- The part joins a drone's propeller to the rotating output cup of its gearbox.
- Datum: the cup's top face, z = 0. The cup is 16.8 mm across with a 9.97 mm bore, and has three M2 threads on a 6.6 mm radius.
- Inside, a shaft tip of 4 mm ends at z = 1. Its bearing, 4 × 8 × 3 mm, lies at z −2 to 1, and this part must hold the outer ring. Below it, a roller clutch 10 mm across fills the cup's bore up to z = −2.1.
- The propeller hub stands at z = 3 and has a 5.05 mm bore. Its foot has three pockets for M2 screw heads, on the same radius.
- An M5 nut comes from above. Its thread spans z = 10.5 to 18, and nothing may rise past 18.
- Loads: 32 N of thrust; 1.5 N m peak torque.
- Used in air and fresh water; make 20 a year.

One turned piece has to centre the propeller, hold the top bearing and pass on torque. I choose 7075 for a strong M5 thread at low weight, anodised against water.

A 9.94 mm spigot centres the stud in the cup. The bearing's seat is bored into it from below, and a 6.5 mm recess above keeps the shaft's tip free. That leaves a 1.5 mm roof under the stud.

The flange is 3 mm thick and 17 mm across, because 3.8 mm screw heads on a 6.6 mm radius reach 8.5 mm. These heads also drive the hub, with 1.5 / (3 × 0.0066) = 76 N on each at peak. The nut therefore carries thrust and clamping but no drive torque.

The shank is plain up to z = 10, where it centres the hub, and threaded from there to its tip at 16.5. The nut engages about 6 mm.

The model, in build123d:

```python
"""Propeller stud. The cup's top face, the brief's z = 0, lies at z = 50 here."""

import math
from build123d import *

M2_CLEAR = 2.2
LEAD_IN = 0.3
METAL_PRESS = 0.02
RING_PRESS = 0.008
SEAT_T = 3
SEAT_Z = SEAT_T / 2
LOW_CLUTCH, HIGH_CLUTCH = (10, 14, 12), (6, 10, 12)  # HF1012 and HF0612
TOP_BEARING, TOP_BEARING_Z = (4, 8, 3), 48  # MR84
CUP_TOP_Z = 50
STUD_FLANGE_D = 17
STUD_FLANGE_T = 3
STUD_D = 5
STUD_SCREW_R = 6.6
STUD_FOOT_Z, STUD_RECESS_D, STUD_RECESS = TOP_BEARING_Z, 6.5, 3.5  # the spigot holds the top bearing
STUD_TIP_Z = 68 - SEAT_Z
HUB_FOOT_Z = CUP_TOP_Z + STUD_FLANGE_T


def polar(r, angle):
    return r * math.cos(math.radians(angle)), r * math.sin(math.radians(angle))


THIRDS = (0, 120, 240)
STUD_SCREWS = [polar(STUD_SCREW_R, a + 60) for a in THIRDS]


def half_section(*points):
    """The (radius, height) outline of a round piece."""
    with BuildSketch(Plane.XZ) as section:
        with BuildLine():
            Polyline(*points, close=True)
        make_face()
    return section.sketch


JOURNAL_TIP_Z = TOP_BEARING_Z + TOP_BEARING[2]
LOW_BORE_R, HIGH_BORE_R = ((size[1] - 1.5 * METAL_PRESS) / 2 for size in (LOW_CLUTCH, HIGH_CLUTCH))  # the cup's bores, 0.03 under the clutches that are pressed into them
STUD_SPIGOT_R, STUD_SEAT_R = HIGH_BORE_R - 0.015, (TOP_BEARING[1] - RING_PRESS) / 2
STUD_TOP = [(STUD_FLANGE_D / 2, CUP_TOP_Z), (STUD_FLANGE_D / 2, HUB_FOOT_Z - 0.3), (STUD_FLANGE_D / 2 - 0.3, HUB_FOOT_Z), (STUD_D / 2, HUB_FOOT_Z), (STUD_D / 2, STUD_TIP_Z - 0.6),
            (STUD_D / 2 - 0.6, STUD_TIP_Z)]
STUD_FOOT = [(STUD_SPIGOT_R - LEAD_IN, STUD_FOOT_Z), (STUD_SPIGOT_R, STUD_FOOT_Z + LEAD_IN), (STUD_SPIGOT_R, CUP_TOP_Z)]
STUD_SEAT = [(STUD_SEAT_R + LEAD_IN, STUD_FOOT_Z), (STUD_SEAT_R, STUD_FOOT_Z + LEAD_IN), (STUD_SEAT_R, JOURNAL_TIP_Z), (STUD_RECESS_D / 2, JOURNAL_TIP_Z)]

recess_z = STUD_FOOT_Z + STUD_RECESS
with BuildPart() as stud:  # M5 propeller stud
    revolve(half_section((0, recess_z), (STUD_RECESS_D / 2, recess_z), *reversed(STUD_SEAT), *STUD_FOOT, *STUD_TOP, (0, STUD_TIP_Z)), Axis.Z)
    with Locations(*STUD_SCREWS):
        Hole(M2_CLEAR / 2, STUD_TIP_Z)

result = stud.part
```
